The first reduction gear in a hobby servo meets the motor's brass pinion and drives an acetal wheel. It spins at about 1,950 rpm on a fixed 1.5 mm steel pin, greased, in ordinary room air. Both mating axes are 9.0 mm away, on the same side. Heights from z 0, which is 0.25 above the floor:
- Motor pinion: 9 teeth, module 0.3, 20 degrees, shift +0.4, z -0.1 to 1.3; ratio 51:9. An overhang at z 1.5 covers it.
- Driven wheel: 50 teeth, module 0.3, 20 degrees, shift -0.4, z 2.55 to 3.85.
- The pin's boss, 3.2 across, rises to z 0.95 and carries the gear. Before the pin is set, the gear slides 0.7 sideways over it.
- A slower gear on the same pin rests on top, at z 4.25.
- Stall torque 0.0092 N m; 300,000 a year.

Nylon runs quietly on brass and wears well against acetal, so this is a PA6 moulding. Its drawback is swelling in room air, about 0.05 mm on the radius by estimate. The 51 wheel teeth are therefore set in by 0.03 mm and thinned by 0.02 mm, or the fine mesh could bind.

Tooth forces are small: 0.0092 N m / 7.65 mm = 1.2 N at the wheel and 6 N at the pinion. The wheel is 1 mm thick, which lets it slip under the overhang. A 6.8 mm hub stiffens it and carries the 10-tooth pinion, 2 mm long, past the driven wheel's full width.

The dish underneath is 5 mm wide over the 3.2 mm boss. That leaves 0.9 mm all round, enough for the 0.7 mm slide. On top, a collar only 2.3 mm across carries the slower gear, so the faces rub at a small radius. The gate is sunk 0.35 mm into the underside.

The part in FreeCAD (millimetres):

```python
"""First gear."""

from math import acos, cos, pi, radians, sin, tan
import FreeCAD as App
import Part
from FreeCAD import Vector

DRAFT = 0.5
CLOSE = 0.025
INSIDE_R = 0.3
STAGES = [(0.3, 9, 51, 0.4), (0.3, 10, 50, 0.4), (0.5, 8, 28, 0.3), (0.6, 11, 27, 0.25)]  # 243 to 1 in all
TOOTH_FORMS = [(20, 1.25, 0.95), (20, 1.25, 0.95), (25, 1.15, 0.9), (25, 1.15, 0.95)]
BACKLASH = 0.12  # in modules
SWELL_ROOM = (0.03, 0.02)  # the first wheel's fine teeth are set in and thinned by this, as its nylon swells in room air
GEAR_GAP = 0.4
FIRST_Z, FIRST_WHEEL_H = 22.25, 1
FIRST_HUB, FIRST_DISH, FIRST_COLLAR = (6.8, 2.05), (5, 0.95), (2.3, 0.2)  # diameter and height; the third gear rests on the collar
SECOND_Z, SECOND_WHEEL_H = 24.8, 1.3
THIRD_Z = SECOND_Z + SECOND_WHEEL_H + GEAR_GAP
FIRST_H = THIRD_Z - FIRST_Z
GATE_POCKET, GATE_DEPTH = (1.8, 1.2), 0.35  # the cluster gears' pin gates are sunk, so that their stubs clear the case
FIRST_GATE_X = (FIRST_HUB[0] + FIRST_DISH[0]) / 4
PIN_D = 1.5
PIN_LEAD_IN = 0.1
GEAR_BORE = PIN_D + 2 * CLOSE


def gear_radii(stage, teeth, shift):
    """Root and tip radius; a pinion's tips are shortened to keep a land."""
    module, pinion_teeth, _, _ = STAGES[stage]
    _, dedendum, pinion_addendum = TOOTH_FORMS[stage]
    addendum = pinion_addendum if teeth == pinion_teeth else 1
    return module * (teeth / 2 - dedendum + shift), module * (teeth / 2 + addendum + shift)


def gear_outline(stage, teeth, shift, z, turn=0, thinning=0):
    """Involute spur teeth with round roots; the first tooth lies `turn` pitches from +x."""
    module, alpha = STAGES[stage][0], radians(TOOTH_FORMS[stage][0])
    root, tip = gear_radii(stage, teeth, shift)
    base = module * teeth / 2 * cos(alpha)
    foot = max(base, root + 0.3 * module)

    def polar(radius, angle):
        return Vector(radius * cos(angle), radius * sin(angle), z)

    def half_tooth(radius):
        roll = acos(base / radius)
        return (pi / 2 + 2 * shift * tan(alpha) - BACKLASH / 2 - thinning / module) / teeth + tan(alpha) - alpha - tan(roll) + roll

    flank, pitch = (foot, (foot + tip) / 2, tip), 2 * pi / teeth
    arcs = []
    for k in range(teeth):
        middle = (k + turn) * pitch
        rising = [polar(r, middle - half_tooth(r)) for r in flank]
        falling = [polar(r, middle + half_tooth(r)) for r in reversed(flank)]
        arcs.append(Part.Arc(*rising))
        arcs.append(Part.Arc(rising[-1], polar(tip, middle), falling[0]))
        arcs.append(Part.Arc(*falling))
        arcs.append(Part.Arc(falling[-1], polar(root, middle + pitch / 2), polar(foot, middle + pitch - half_tooth(foot))))
    return Part.Face(Part.Wire([arc.toShape() for arc in arcs]))


def wheel_outline(stage, z):
    module, _, teeth, shift = STAGES[stage]
    set_in, thinning = SWELL_ROOM if stage == 0 else (0, 0)
    return gear_outline(stage, teeth, -shift - set_in / module, z, thinning=thinning)


def pinion_outline(stage, z, turn=0.5):
    _, teeth, _, shift = STAGES[stage]
    return gear_outline(stage, teeth, shift, z, turn)


def dish(diameter, depth):
    """A round recess sunk up from the bottom face, with a rounded floor."""
    recess = Part.makeCylinder(diameter / 2, depth)
    floor_edges = [e for e in recess.Edges if e.CenterOfMass.z > depth - 0.01]
    return recess.makeFillet(INSIDE_R, floor_edges)


def gate_pocket(x):
    """The dimple round a pin gate, sunk up from the bottom face."""
    return Part.makeCone(GATE_POCKET[0] / 2, GATE_POCKET[1] / 2, GATE_DEPTH, Vector(x, 0, 0))


def rim(part, diameter, z):
    """The circular edges of that diameter at that height."""
    circles = [e for e in part.Edges if isinstance(e.Curve, Part.Circle)]
    return [e for e in circles if abs(2 * e.Curve.Radius - diameter) < 0.01 and (e.Curve.Center - Vector(0, 0, z)).Length < 0.01]


def cluster_gear(stage, wheel_h, height, hub, hollow, gate_x):
    """A wheel with the next stage's pinion above it, dished underneath to sit over its shaft's boss."""
    wheel = wheel_outline(stage, 0).extrude(Vector(0, 0, wheel_h))
    hub_h = hub[1] - wheel_h
    hub_cone = Part.makeCone(hub[0] / 2, hub[0] / 2 - hub_h * tan(radians(DRAFT)), hub_h, Vector(0, 0, wheel_h))
    pinion = pinion_outline(stage + 1, hub[1]).extrude(Vector(0, 0, height - hub[1]))
    gear = wheel.fuse(hub_cone).fuse(pinion)
    gear = gear.cut(dish(*hollow))
    gear = gear.cut(gate_pocket(gate_x))
    gear = gear.cut(Part.makeCylinder(GEAR_BORE / 2, height))
    return gear.makeChamfer(PIN_LEAD_IN, rim(gear, GEAR_BORE, hollow[1]))


pinion_top = FIRST_H - FIRST_COLLAR[1]
gear = cluster_gear(0, FIRST_WHEEL_H, pinion_top, FIRST_HUB, FIRST_DISH, FIRST_GATE_X)
collar = Part.makeCylinder(FIRST_COLLAR[0] / 2, FIRST_COLLAR[1], Vector(0, 0, pinion_top))
collar = collar.cut(Part.makeCylinder(GEAR_BORE / 2, FIRST_COLLAR[1], Vector(0, 0, pinion_top)))

result = gear.fuse(collar)
Part.show(result)
```
